- Keeps splashed water and wet clippings out of a robotic mower where a gearmotor passes through the housing wall.
- The gearbox is 42 mm in diameter. It passes through a hole 42.6 mm wide at its mouth, in a flat round seat 49 mm across.
- The gearmotor's flange stops 1.2 mm from that seat, on four screw bosses of 8 mm diameter. Their centres lie 25 mm to each side of the axis and 13 mm above and below it.
- Nothing moves at this joint. Gearbox grease may reach it.
- Two per mower, 40,000 a year.

This is a static joint with a fixed gap, so a flat ring is enough. NBR stands both water and grease, and a ring cut from sheet on a steel-rule die needs no mould.

The sheet is 1.5 mm thick. In the 1.2 mm gap it is squeezed by 0.3 mm, a fifth, and the bosses keep the screws from crushing it further.

The bore is 42 mm, so the gearbox itself centres the ring. The bosses limit the outside: their centres lie 28.2 mm from the axis, and their flanks begin at about 24.2 mm. A 48 mm ring just clears them, and about 2.7 mm of its width bears on the seat all round.

CAD program (build123d, mm):

```python
"""Drive seal."""

from math import radians, tan
from build123d import *

DRAFT, FINE = 1.0, 0.6  # degrees: walls; ribs, bores and guides
GEARBOX_D = 42
SEAL_T = 1.5
DRIVE_SEAL_D = 48


def lean(height, draft=DRAFT):
    return abs(height) * tan(radians(draft))


def pins(points, root, tip, d, draft=FINE, mode=Mode.ADD, plane=Plane.XY):
    """Round bosses, d across at the tip and wider at the root."""
    seats = [Plane(plane.from_local_coords((p[0], p[1], root)), plane.x_dir, plane.z_dir * (1 if tip > root else -1)) for p in points]
    high = abs(tip - root)
    return add([Solid.make_cone(d / 2 + lean(high, draft), d / 2, high, seat) if draft else Solid.make_cylinder(d / 2, high, seat) for seat in seats], mode=mode)


def holes(points, mouth, floor, d, draft=FINE, plane=Plane.XY):
    """Cored holes, d across at the floor."""
    pins(points, mouth, floor, d, draft, Mode.SUBTRACT, plane)


with BuildPart() as p:
    pins([(0, 0)], 0, SEAL_T, DRIVE_SEAL_D, 0)
    holes([(0, 0)], 0, SEAL_T, GEARBOX_D, 0)

result = p.part
```
